A robot thumb swings across the palm on this bracket. Datum: the swing axis is z, with z 0 at the middle of its worm wheel.
- Shaft: 4 mm, with a 1.5 mm cross pin at z 13.15, 150 degrees from x.
- Bearing inner rings face it at z 8.5 and 17.8; fixed arms end at z 8.4 and start at 17.9.
- Thumb's root: 2 mm pin along y at x 18, z 8.5; fork 11.6 mm wide, centred on y -12.
- Two stays: 2 mm pin along y at x 4.9, z 13.55; 12.5 mm apart, centred on y -12.
- Rubber bellows round the thumb's root: its foot is fixed on the palm, and lies close behind the bracket's arm when the thumb has swung right across.
- Fixed flat wall 6.2 mm from the axis, facing it from 80 degrees. The bracket turns 90 degrees clockwise from here and should stop 1 degree beyond each end.
- Swing torque 0.79 N m; the thumb's pad presses with 9.8 N about 100 mm out. Expect knocks.
- One a hand, 1,200 a year.

Everything that holds the thumb meets here in little space, so the bracket is milled in one piece. The rated load alone would not need 7075-T6; I choose it for the knocks, which act on a lever of 100 mm.

The hub is 9 mm across and runs from z 8.8 to 17.5, 0.4 mm clear of both arms. A 5.5 mm shoulder at each end reaches the bearings' inner rings and touches nothing else.

From the hub an arm steps out to y -12, where the two eyes are 11.5 mm and 12.4 mm wide, 0.1 mm less than their neighbours' gaps. The arm's back is hollowed.

Two noses on the hub, 8.7 mm from the axis, strike the flat wall 1 degree past each end. The wall pushes back on a lever of √(8.7² - 6.2²) = 6.1 mm, so full torque gives 0.79 / 0.0061 = 130 N.

The part in CadQuery (millimetres):

```python
"""Swing bracket."""

import math
import cadquery as cq

FAR = 150  # longer than any piece
LEAD_IN = 0.3
PIN_D = 2
BAR_T = 1
SWING_RANGE = 90
THUMB_OFFSET = 12
ROOT_AT = (18, 8.5)
THUMB_LEAN = 17
ROOT_PIN = (-8.5, -74.5)
STAY_PIN = (5.5, -73.5)
THUMB_GRIP = 14.5
FORK_GAP = 11.6
WORM_TURN = -10
SWING_SHAFT_D = 4
SWING_BEARING_W = 4
SWING_FLANGE = (10.3, 1)
SHAFT_TURN = 150
CROSS_PIN_D = 1.5
LOWER_ARM = (5.5, 8.4)
UPPER_ARM = (17.9, 20.8)
SPINE_Y = (6.2, 11)
SHOULDER_D = 5.5
HUB_Z = (8.8, 17.5)
HUB_R = 4.5
STOP_R = 8.7
ROOT_R = 3.2
LOWER_BEARING_Z, SHAFT_HEAD_Z = LOWER_ARM[0] - SWING_FLANGE[1], UPPER_ARM[1] + SWING_FLANGE[1]
BOSS_Z = LOWER_BEARING_Z + SWING_BEARING_W, SHAFT_HEAD_Z - SWING_BEARING_W
BRACKET_PIN_Z = sum(HUB_Z) / 2


def plus(a, b):
    return a[0] + b[0], a[1] + b[1]


def polar(r, angle):
    return r * math.cos(math.radians(angle)), r * math.sin(math.radians(angle))


def upright(x, y):
    """Selects the upright edge of the plan at this corner."""
    return cq.selectors.NearestToPointSelector((x, y, HUB_Z[1] / 2))


STAY_GAP = THUMB_GRIP - 2 * BAR_T
STAY_AT = plus(
    ROOT_AT,
    plus(
        polar(STAY_PIN[0] - ROOT_PIN[0], 180 - THUMB_LEAN),
        polar(STAY_PIN[1] - ROOT_PIN[1], 90 - THUMB_LEAN),
    ),
)

reach, spine = math.degrees(math.acos(SPINE_Y[0] / STOP_R)), 90 + WORM_TURN
stops = spine - reach - 1, spine + reach + SWING_RANGE + 1
near, far, arm = -THUMB_OFFSET + STAY_GAP / 2 - 0.05, -THUMB_OFFSET - STAY_GAP / 2 + 0.05, STAY_AT[0] - 2.5
step, end, fork = STAY_AT[0] + 5, ROOT_AT[0] + ROOT_R, (STAY_GAP - FORK_GAP) / 2

first_stop = (
    cq.Workplane("XY")
    .polyline([
        (0, 0),
        polar(HUB_R, stops[0] - 35),
        polar(STOP_R, stops[0] - 8),
        polar(STOP_R, stops[0]),
        polar(HUB_R, stops[0] + 25),
    ])
    .close()
    .extrude(HUB_Z[1])
)
thumb_arm = (
    cq.Workplane("XY")
    .polyline([
        polar(HUB_R, stops[1] - 25),
        polar(STOP_R, stops[1]),
        polar(STOP_R, stops[1] + 10),
        (arm - 2.5, near - 2.5),
        (arm - 1, far),
        (step, far),
        (step + 1, far + fork),
        (end + 1, far + fork),
        (end + 1, near - fork),
        (step + 1, near - fork),
        (step, near),
        (arm, near),
        (arm, 0),
    ])
    .close()
    .extrude(HUB_Z[1])
    .edges(upright(arm - 2.5, near - 2.5))
    .fillet(3)
    .edges(upright(arm - 1, far))
    .fillet(1)
)
plan = cq.Workplane("XY").circle(HUB_R).extrude(HUB_Z[1]).union(first_stop).union(thumb_arm)

# a front view (x, z), drawn out along y
side = (
    cq.Workplane("XZ")
    .polyline([
        (-10, HUB_Z[0]),
        (step - 2, HUB_Z[0]),
        plus(ROOT_AT, polar(ROOT_R, 250)),
        plus(ROOT_AT, polar(ROOT_R, 50)),
        (STAY_AT[0] + 1.5, HUB_Z[1]),
        (-10, HUB_Z[1]),
    ])
    .close()
    .extrude(FAR, both=True)
    .union(cq.Workplane("XZ").center(*ROOT_AT).circle(ROOT_R).extrude(FAR, both=True))
)
back = cq.Workplane("XY", origin=(0, 0, HUB_Z[0])).box(
    2 * FAR, FAR, HUB_Z[1] - HUB_Z[0], centered=(True, False, False)
)
shoulder = cq.Workplane("XY", origin=(0, 0, BOSS_Z[0])).circle(SHOULDER_D / 2).extrude(BOSS_Z[1] - BOSS_Z[0])

bracket = (
    plan.intersect(side.union(back))  # its hollow back leaves room for the bellows' foot
    .union(shoulder)  # it bears on the inner rings
)

# swing shaft
bracket = (
    bracket.copyWorkplane(cq.Workplane("XY", origin=(0, 0, BOSS_Z[1])))
    .pushPoints([(0, 0)])
    .cskHole(SWING_SHAFT_D, SWING_SHAFT_D + 2 * LEAD_IN, 90, depth=BOSS_Z[1] - BOSS_Z[0] + 1)
)

# root and stay pins
for eye, gap in ((ROOT_AT, FORK_GAP), (STAY_AT, STAY_GAP)):
    bracket = (
        bracket.copyWorkplane(cq.Workplane("XZ", origin=(0, -THUMB_OFFSET - (gap - 0.1) / 2, 0)))
        .pushPoints([eye])
        .cskHole(PIN_D, PIN_D + 2 * LEAD_IN, 90, depth=gap + 1)
    )

# for a spring pin, through the hub
cross_hole = (
    cq.Workplane(cq.Plane(origin=(0, 0, BRACKET_PIN_Z), xDir=(0, 0, 1), normal=(*polar(1, SHAFT_TURN), 0)))
    .circle(CROSS_PIN_D / 2)
    .extrude(HUB_R + 0.5, both=True)
)
bracket = bracket.cut(cross_hole)

result = bracket
```
